Two guard rails run round the front of a standing trainer and also carry its lifting seat. This is the foot by which they meet a column on each side; 500 a year.

All heights are from the floor. The column's front face is 38.1 wide and takes three M8 bolts on its centre line, at 452, 544 and 636. The rails are 31.75 square tubes that end square on the plate, centred on the same line at 490 and 598. They are closed everywhere else, and must be able to breathe during welding and coating. Leave the cable-tie hole in the column at 674 open.

With a 100 kg patient on the lowered seat, the lower rail pulls away from the column with 3.0 kN, the upper one pushes with as much, and together they press down with 500 N.

The lower rail's pull decides the thickness. It lies between two bolts 92 apart, and the upper of these takes 1.24 kN. From that bolt to the rail's edge is 38 mm, so the plate bends with 47 N m. At 38.1 wide and 6.35 thick it has 256 mm³, which gives 184 MPa. A 4.76 plate would see about 330, too near the yield of S355.

The outline is a plain strip as wide as the column, laser-cut, with R4 corners. Each rail leaves 3 mm at its sides for a weld. The strip runs 14 past the outer bolts, from 438 to 650, which stays clear of the cable-tie hole.

Five 9 mm holes lie on one line. Three take the bolts, and one behind each rail is its vent.

CAD program (FreeCAD, mm):

```python
"""Guard plate, laid flat: Y is the height from the floor, and the face at Z = 0 lies on the column."""

import FreeCAD as App
import Part
from FreeCAD import Vector

PLATE_T = 6.35
CLEAR = {3: 3.4, 4: 4.5, 5: 5.5, 6: 6.6, 8: 9, 10: 10.5}  # clearance holes by screw size
POST_W = 38.1
GUARD_ZS = (490, 598)
GUARD_BOLTS_Z = (452, 544, 636)

length = GUARD_BOLTS_Z[2] - GUARD_BOLTS_Z[0] + 28
plate = Part.makeBox(POST_W, length, PLATE_T, Vector(-POST_W / 2, GUARD_BOLTS_Z[1] - length / 2, 0))
corners = [e for e in plate.Edges if e.BoundBox.ZLength > PLATE_T / 2]
plate = plate.makeFillet(4, corners)

holes = [
    Part.makeCylinder(CLEAR[8] / 2, PLATE_T + 2, Vector(0, z, -1))
    for z in GUARD_BOLTS_Z + GUARD_ZS  # bolt holes, and a vent for each rail
]
plate = plate.cut(holes)

result = plate
Part.show(result)
```
